Design a hook that parks a hand-held control on the front of a turning column. Heights are from the control's middle.
- The control weighs 1.2 kg and is 45 mm thick. Its lower edge is straight for 115 mm, at −77 mm.
- On its back is a strap, its lower edge at +42 mm and 22 mm high. Behind the strap is a slot 62 mm wide and 5 mm deep; the strap itself is 4 mm thick.
- The column's cover is flat 2 mm sheet with M4 screws at −45 and +15 mm, on the middle line.
- The column turns at up to 180°/s, which pulls the control outward and sideways with about 3 N each. It must not swing or jump off.
- The operator takes it off and puts it back with one movement, many times a day, in gloves.
- Annual need: 60.

The strap invites a tongue, and lifting straight up is the simplest movement for a gloved hand. So the hook is one strip of 2 mm DC01, laser-cut and bent four times.

Its back lies on the cover with two 4.5 mm holes. At +42 mm it steps out 10 mm and turns up into a tongue 60 mm wide, 1 mm clear each side in the slot. The strap rests on the step. The tongue rises 48 mm, so the control has to be lifted that far before it is free, and the column's turning cannot throw it off.

The tongue has to find the slot unseen. With square upper corners it would have 1 mm to spare each side, and a gloved hand will not manage that in one movement. So both corners are cut off at 45°, 15 mm each way: the tip is 30 mm wide and has 16 mm to spare each side, and the tongue keeps its full width where the strap hangs.

Hung from the top alone it would swing. Below, the strip therefore runs out under the control's lower edge and turns up 10 mm in front of it, with 0.5 mm of play. The control's middle lies about 30 mm in front of the strap, so its lower edge also stands on this run, which carries more than half of the weight. Even all 12 N at the tab, 57 mm out, would stress a run 36 mm wide to less than 30 N/mm², which is little for DC01, so it is narrowed to that.

CAD program (FreeCAD, mm):

```python
"""Pendant hanger."""

import FreeCAD as App
import Part
from FreeCAD import Vector

CLEAR = {3: 3.4, 4: 4.5, 5: 5.5, 6: 6.6, 8: 9, 10: 11}  # ISO 273 medium
SHEET = 2
SEAM = 0.5
PENDANT_T = 45
PENDANT_GAP = 13
PENDANT_OUTLINE = [(-128, -52), (-100, -83), (-72, -83), (-60, -77), (60, -77), (72, -83), (100, -83), (128, -55), (128, 50), (124, 88), (16, 88), (0, 74), (-42, 74), (-56, 84), (-102, 84), (-128, 52)]
HANGER_W, HANGER_TAB_W, HANGER_BOLT_Z = 60, 36, (-45, 15)
REAR = Vector(0, 1, 0)
BOTH = (-1, 1)


def Block(x, y, z):
    """A box between two values each of x, y and z."""
    return Part.makeBox(*(abs(b - a) for a, b in (x, y, z)), Vector(min(x), min(y), min(z)))


def strip(points, t, width):
    """A bent sheet, centred on x = 0: its metal lies left of the line through the (y, z) points."""
    outer = [Vector(0, y, z) for y, z in points]
    ways = [(b - a).normalize() for a, b in zip(outer, outer[1:])]
    lefts = [Vector(0, -w.z, w.y) for w in ways]
    inner = [outer[0] + lefts[0] * t, *(p + (a + b) * (t / (1 + a.dot(b))) for p, a, b in zip(outer[1:], lefts, lefts[1:])), outer[-1] + lefts[-1] * t]
    section = Part.Face(Part.makePolygon([*outer, *inner[::-1], outer[0]]))
    section.translate(Vector(-width / 2, 0, 0))
    sheet = section.extrude(Vector(width, 0, 0))
    wide, tight = [], []
    for p, q, a, b in zip(outer[1:], inner[1:], ways, ways[1:]):
        left = a.cross(b).x > 0
        wide.append(p if left else q)
        tight.append(q if left else p)
    for corners, radius in ((wide, 2 * t), (tight, t)):
        bends = [e for e in sheet.Edges if any(e.CenterOfMass.distanceToPoint(p) < 1e-4 for p in corners)]
        sheet = sheet.makeFillet(radius, bends)
    return sheet


HANGER_SHELF, HANGER_HOOK = PENDANT_OUTLINE[3][1], (42, 90)

front = -PENDANT_GAP - PENDANT_T - SHEET - SEAM
line = [(front, HANGER_SHELF + 10), (front, HANGER_SHELF - SHEET), (0, HANGER_SHELF - SHEET), (0, HANGER_HOOK[0]), (-10, HANGER_HOOK[0]), (-10, HANGER_HOOK[1])]
hanger = strip(line, SHEET, HANGER_W)
for s in BOTH:  # the run under the pendant and its tab are narrower than the tongue
    hanger = hanger.cut(Block((s * HANGER_TAB_W / 2, s * HANGER_W), (front, 0), (HANGER_SHELF - SHEET, HANGER_BOLT_Z[0] - 15)))
hanger = hanger.removeSplitter()

tip = [e for e in hanger.Edges if abs(e.CenterOfMass.z - HANGER_HOOK[1]) < 1e-4 and abs(abs(e.CenterOfMass.x) - HANGER_W / 2) < 1e-4]
hanger = hanger.makeChamfer(15, tip)  # the tongue's tip finds the slot unseen

for z in HANGER_BOLT_Z:
    hanger = hanger.cut(Part.makeCylinder(CLEAR[4] / 2, SHEET, Vector(0, -SHEET, z), REAR))

result = hanger
Part.show(result)
```
